At the tail of a 760 kg tracked machine, each side needs one piece that takes a recovery rope and also a crane sling. Make 120 a year.

Datum: the rear edge of the deck, at its underside. The deck is 8 mm thick and flat there. An upright chassis plate hangs below it, starting 105 mm ahead of the datum and at least 130 deep; your piece lies against its inner face.

A hood stands on the deck, its rear wall 15 ahead of the datum. The wall rises to 273 above it, slopes forward 100 at 45°, and a rail goes on up to 498.

The crane hook is 2,058 above the datum, 745 ahead and 248 inboard. The sling must clear the hood. Two slings may carry everything: 3.7 kN upward each. The rope uses a 2 t bow shackle and pulls 20 kN straight back.

A sling from deck level would lean forward into the hood's rear wall. I therefore carry the sling hole up on a horn, 358 above the datum and 40 behind it. From there the sling passes the rail's top edge by about 80 mm.

One 12 mm S355 plate does both jobs. The rope's eye has a radius of 36 round a 30 hole, so 20 kN meets 2 × 21 × 12 = 504 mm², or 40 MPa. The horn is about 74 wide at the deck. The sling's inward lean bends it the weak way, with about 110 MPa, and the forward lean adds 56.

The root laps the chassis plate by 120 × 90 and is also welded along the deck's underside. The horn passes 6 behind the deck's edge. The plate is laser-cut; it is too long to tumble, and ropes and hands touch it, so every edge is brushed back 0.3 by hand.

The model, in build123d:

```python
"""Tow eye, in side view: x ahead, y up, z = 0 in the middle of the plate. The datum, the deck's rear edge at its underside, is at x = -745, y = 442."""

import math
from build123d import *

EDGE_BREAK = 0.3
TUB_REAR = -640
TOW_EYE, SHACKLE_HOLE = (-790, 402), 30  # for a 2 t bow shackle
REAR_SLING = (-785, 800)
SLING_R = 28
SLING_HOLE = 22
DECK_Z = 450
DECK_T = 8
DECK_REAR = -745
LUG_T = 12
DECK_UNDER = DECK_Z - DECK_T


def eye(centre, radius):
    """A corner of an outline that wraps a circle."""
    return (*centre, 0, radius)


def outline(corners, closed=True):
    """Lines and tangent arcs through corners (x, y), (x, y, fillet) and eyes, anticlockwise."""
    nodes = [(Vector(c[0], c[1]), *(*c[2:], 0, 0)[:2]) for c in corners]
    runs = []
    for (a, _, ra), (b, _, rb) in zip(nodes, nodes[1:] + nodes[:closed]):
        way = (b - a).normalized().rotate(Axis.Z, math.degrees(math.asin((ra - rb) / (b - a).length)))
        out = Vector(way.Y, -way.X)
        runs.append([a + out * ra, b + out * rb, way])
    arcs = {}
    for k in range(not closed, len(runs)):
        (point, fillet_r, wrap), before, after = nodes[k], runs[k - 1], runs[k]
        if fillet_r:
            back = fillet_r * math.tan(math.radians(before[2].get_angle(after[2])) / 2)
            before[1], after[0] = point - before[2] * back, point + after[2] * back
        if fillet_r or wrap:
            arcs[k] = [Edge.make_tangent_arc(before[1], before[2], after[0])]
    return [edge for k, run in enumerate(runs) for edge in arcs.get(k, []) + [Edge.make_line(run[0], run[1])]]


def profile(*corners):
    return Face(Wire(outline(corners)))


def upward(face):
    return face if face.normal_at().Z > 0 else -face


def holes(diameter, *centres):
    return [Face(Wire.make_circle(diameter / 2)).moved(Location(c)) for c in centres]


def plate(shape, thickness, *cutouts):
    """A sketch with its cut-outs, extruded evenly about z = 0."""
    with BuildPart() as part:
        with BuildSketch():
            add(shape)
            for cutout in cutouts:
                add(upward(cutout), mode=Mode.SUBTRACT)
        extrude(amount=thickness / 2, both=True)
    return part.part


def broken(blank, edge, square_at=lambda rim: rim.is_closed):
    """A flat or folded blank, chamfered along both sides of its cut edges; as a rule its round holes stay square."""
    if not edge:
        return blank
    with BuildPart() as part:
        add(blank)
        owners = {}
        for face in part.faces():
            for rim in face.edges():
                owners.setdefault(rim, []).append(face)
        smooth = {rim for rim, faces in owners.items() if faces[0].normal_at(rim @ 0.5).dot(faces[-1].normal_at(rim @ 0.5)) > 0.9999}
        skins = list(part.faces().sort_by(SortBy.AREA)[-2:])
        for face in skins:
            skins += dict.fromkeys(other for rim in face.edges() if rim in smooth for other in owners[rim] if other not in skins)
        chamfer([rim for face in skins for rim in face.edges() if rim not in smooth and not square_at(rim)], edge)
    return part.part


edge = EDGE_BREAK

lap, low, behind = TUB_REAR + 120, DECK_UNDER - 90, DECK_REAR - 6
corners = eye(TOW_EYE, 36), (TUB_REAR - 40, low, 100), (lap, low, 15), (lap, DECK_UNDER), (behind, DECK_UNDER, 6), eye(REAR_SLING, SLING_R)

result = broken(plate(profile(*corners), LUG_T, *holes(SHACKLE_HOLE, TOW_EYE), *holes(SLING_HOLE, REAR_SLING)), edge, lambda rim: False)
```
